After a servo motor's nine coils are wound, something must shut each slot toward the rotor and part the two coils in it, which belong to different phases on a 640 V DC bus. Between the coils runs a straight lane 2.2 mm wide. At its inner end, 15.0 mm from the motor's axis, two paper flaps of the slot's liner leave an opening of 1.67 mm; at its outer end the liner's floor lies 22.9 mm from the axis at the lane's sides. The steel is 75.95 mm long, with a 1 mm plastic plate at each end. The piece is pushed in endways and then potted in epoxy, and may see 155 °C. Make 180,000 a year.

A single strip of 0.25 mm aramid paper does both jobs when it is folded hot into a hairpin. It is cut on a steel-rule die and stands the 155 °C.

The fold is a half round 2.2 mm wide, centred 15.75 mm from the axis. Its nose dips into the gap between the two flaps, and since the fold is wider than their 1.67 mm opening, it can't slip into the bore.

The legs run out along the two coils and end at 22.8 mm, 0.1 mm short of the liner's floor. Two layers of paper therefore lie between the phases, with a 1.7 mm hollow that the epoxy fills.

At 77.55 mm long, the wedge reaches 0.8 mm into each end plate, so the coils are parted past the ends of the steel.

The part in build123d (millimetres):

```python
"""Slot wedge. A hairpin of aramid paper in the lane between two coils, along +x: its fold shuts the mouth behind the liner's flaps, and its legs part the two phases."""

from build123d import *

SHEET = 0.35
STATOR_SHEETS = 217
SLOT_MOUTH = 2.2
LINER_T = 0.25
LINER_CUFF = 0.8
WEDGE_NOSE, WEDGE_END = 15.75, 22.8  # the centre of its fold and the ends of its legs, from the axis
STACK = STATOR_SHEETS * SHEET

with BuildPart() as wedge:
    with BuildSketch():
        SlotCenterPoint((WEDGE_END, 0), (WEDGE_NOSE, 0), SLOT_MOUTH)
        SlotCenterPoint((WEDGE_END, 0), (WEDGE_NOSE, 0), SLOT_MOUTH - 2 * LINER_T, mode=Mode.SUBTRACT)
        Rectangle(2 * WEDGE_END, 2 * SLOT_MOUTH, mode=Mode.INTERSECT)
    extrude(amount=STACK / 2 + LINER_CUFF, both=True)

result = wedge.part
```
